This piece turns on the wrist's pitch servo and holds the roll servo. Origin: the pitch axis at the forearm's front face; z away from the forearm, x along the hand.

- Pitch horn, plastic: hub 7.2 mm across from z = 3.8 to 7.5, with an arm 18 mm long, 4.8 mm wide and 1.5 mm thick at the top. It has small holes 8 and 15.5 mm out, and must sit without play.
- The servo's collar, 11.6 mm across, ends at z = 3.3. A bush round it has a 20 mm bore, a body 21 mm across and 3 mm long, and a 25 × 0.5 mm flange that must run 0.3 mm above the forearm, and lands on it when the wrist tilts.
- Roll servo: axis along x at z = 14.3, ears seated at x = 35. Case 22.8 × 12.2 mm, reaching 15.9 mm back; screws at y = −19.2 and 8.6. Its lead, flat and 1.2 mm thick, leaves the end of the case and goes in with it.
- Torque: 0.06 N m steady, 0.22 N m at stall.
- Yearly number: 30.

The two servo axes are at right angles, so the bracket is a flat plate on the horn with an upright frame at its end. It is one PLA print, flat on its back, with support in the bush's recess.

The back starts 0.8 mm above the forearm: 0.5 mm for the flange and 0.3 mm to run. The plate is 6.6 mm thick, which brings its top just under the horn's face. The arm lies in a recess that takes the torque, and two screws from behind hold it. Six ribs crush round the hub and remove its play.

A recess 21.2 mm across and 3.2 mm deep holds the bush and clears the collar.

The frame is 38.5 mm wide and 10.5 mm deep, with the roll servo's ears on its face. The window leaves 0.7 mm at each end of the case, so the lead can pass as the servo is pushed in along the other end. Above the plate the case has 0.8 mm of air.

CAD program (CadQuery, mm):

```python
"""Wrist bracket. Origin: the pitch axis at the bracket's back, 0.8 mm above the forearm's front face."""

import cadquery as cq
from math import cos, radians, sin

MICRO_LENGTH, MICRO_WIDTH = 22.8, 12.2
MICRO_UP = 6.8  # case top above the ears' underside
MICRO_NOSE = 6.1  # output's axis from the nearer end
MICRO_PITCH = 27.8  # ear holes, along the case
MICRO_COLLAR_H, MICRO_SPLINE_H = 4, 3
EAR_T = 2.5
SERVO_PLAY = 0.25  # a side, in the windows
LEAD_PLAY = 0.7  # at each end of the roll servo's window, which its lead must pass
HORN_WEB = 1.2
HORN_PLAY = 0.15
LEVER_L, LEVER_T, LEVER_W, LEVER_HUB_D = 18, 1.5, 4.8, 7.2  # single-arm horn of the micro servos
LEVER_HOLES = (5.5, 8, 10.5, 13, 15.5)
LEVER_SCREWS = LEVER_HOLES[1::3]  # the pitch horn is screwed on from behind, at root and tip
PILOT_2 = 1.6
CLEAR_2 = 2.4
HEAD_2 = 4.4
LEAD_IN = 0.4
PRINT_PLAY = 0.2  # on the bush's diameter, and over its end
PILOT_SHORT = 6
CRUSH_R, CRUSH_PROUD, CRUSH_TIGHT, CRUSH_RIBS = 0.7, 0.25, 0.04, 6  # ribs that are crushed as a seat is pushed home, and leave it no play
FORE_T = 5
WRIST_GAP, WRIST_T, WRIST_R = 0.8, 6.6, 14
WRIST_FLANK_ANGLE = 248  # where the lower flank leaves the round end
BUSH_D = 21
BUSH_L = 3.5
BUSH_FLANGE_T = 0.5
FRAME_X0, FRAME_X1, FRAME_H, FRAME_W = 24.5, 35, 38.5, 23.5
FRAME_BEVEL, FRAME_CORNER, FRAME_BLEND = (9, 4.5), 2.5, 0.8
ROLL_Z = 13.5  # roll axis from the bracket's back
MICRO_MIDDLE = MICRO_NOSE - MICRO_LENGTH / 2
MICRO_HOLES = [(MICRO_MIDDLE + side * MICRO_PITCH / 2, 0) for side in (-1, 1)]
MICRO_HORN_TOP = MICRO_UP + MICRO_COLLAR_H + MICRO_SPLINE_H + HORN_WEB
FRAME_Y0, FRAME_Y1 = MICRO_MIDDLE - FRAME_H / 2, MICRO_MIDDLE + FRAME_H / 2
WRIST_HORN_Z = MICRO_HORN_TOP - EAR_T - FORE_T - WRIST_GAP  # the pitch horn's face, from the bracket's back
WRIST_ROOM_H = BUSH_L - BUSH_FLANGE_T + PRINT_PLAY  # clears the bush's end and the pitch servo's collar


def polar(r, angle):
    return r * cos(radians(angle)), r * sin(radians(angle))


def lever(play):
    """The horn's hub and arm, with play around them."""
    tip = LEVER_L - LEVER_W / 2
    width = LEVER_W + 2 * play
    return (
        cq.Workplane("XY", origin=(0, 0, WRIST_HORN_Z - LEVER_T))
        .circle(LEVER_HUB_D / 2 + play)
        .extrude(LEVER_T)
        .center(tip / 2, 0)
        .slot2D(tip + width, width)
        .extrude(LEVER_T)
    )


def crush_ribs(r, z, height):
    """Ribs that stand on z with their middles on the radius r, and end in a lead-in."""
    return (
        cq.Workplane("XY", origin=(0, 0, z))
        .polarArray(r, 0, 360, CRUSH_RIBS)
        .circle(CRUSH_R)
        .extrude(height)
        .faces(">Z")
        .edges()
        .chamfer(LEAD_IN)
    )


plate = (
    cq.Workplane("XY")
    .circle(WRIST_R)
    .extrude(WRIST_T)
    .polyline([polar(WRIST_R, WRIST_FLANK_ANGLE), (FRAME_X0, FRAME_Y0), (FRAME_X0, FRAME_Y1), (0, WRIST_R)])
    .close()
    .extrude(WRIST_T)
)

run, rise = FRAME_BEVEL
frame = (
    cq.Workplane("YZ", origin=(FRAME_X0, 0, 0))
    .polyline([
        (FRAME_Y0, 0),
        (FRAME_Y1, 0),
        (FRAME_Y1, FRAME_W - rise),
        (FRAME_Y1 - run, FRAME_W),
        (FRAME_Y0 + run, FRAME_W),
        (FRAME_Y0, FRAME_W - rise),
    ])
    .close()
    .extrude(FRAME_X1 - FRAME_X0)
    .edges("|X and (not <Z)")
    .fillet(FRAME_CORNER)
    .faces(">X")
    .edges("not <Z")
    .fillet(FRAME_BLEND)
)
window = (
    cq.Workplane("YZ", origin=(FRAME_X0, MICRO_MIDDLE, ROLL_Z))
    .rect(MICRO_LENGTH + 2 * LEAD_PLAY, MICRO_WIDTH + 2 * SERVO_PLAY)
    .extrude(FRAME_X1 - FRAME_X0)
)
frame = (
    frame.cut(window)
    .copyWorkplane(cq.Workplane("YZ", origin=(FRAME_X1, 0, ROLL_Z)))
    .pushPoints(MICRO_HOLES)
    .cskHole(PILOT_2, PILOT_2 + 2 * LEAD_IN, 90, PILOT_SHORT)
)

# Ribs grip the horn's hub, and two screws from behind hold its arm. The bush's flange lies against the back, clear of the forearm
crest = LEVER_HUB_D / 2 - CRUSH_TIGHT
bracket = (
    plate.union(frame)
    .cut(cq.Workplane("XY").circle((BUSH_D + PRINT_PLAY) / 2).extrude(WRIST_ROOM_H))
    .cut(cq.Workplane("XY").circle(crest + CRUSH_PROUD).extrude(WRIST_T))
    .union(crush_ribs(crest + CRUSH_R, WRIST_ROOM_H, WRIST_HORN_Z - LEVER_T - WRIST_ROOM_H))
    .cut(lever(HORN_PLAY))
    .copyWorkplane(cq.Workplane(cq.Plane(origin=(0, 0, 0), xDir=(1, 0, 0), normal=(0, 0, -1))))
    .pushPoints([(r, 0) for r in LEVER_SCREWS])
    .cboreHole(CLEAR_2, HEAD_2, WRIST_ROOM_H, WRIST_T)
)

result = bracket
```
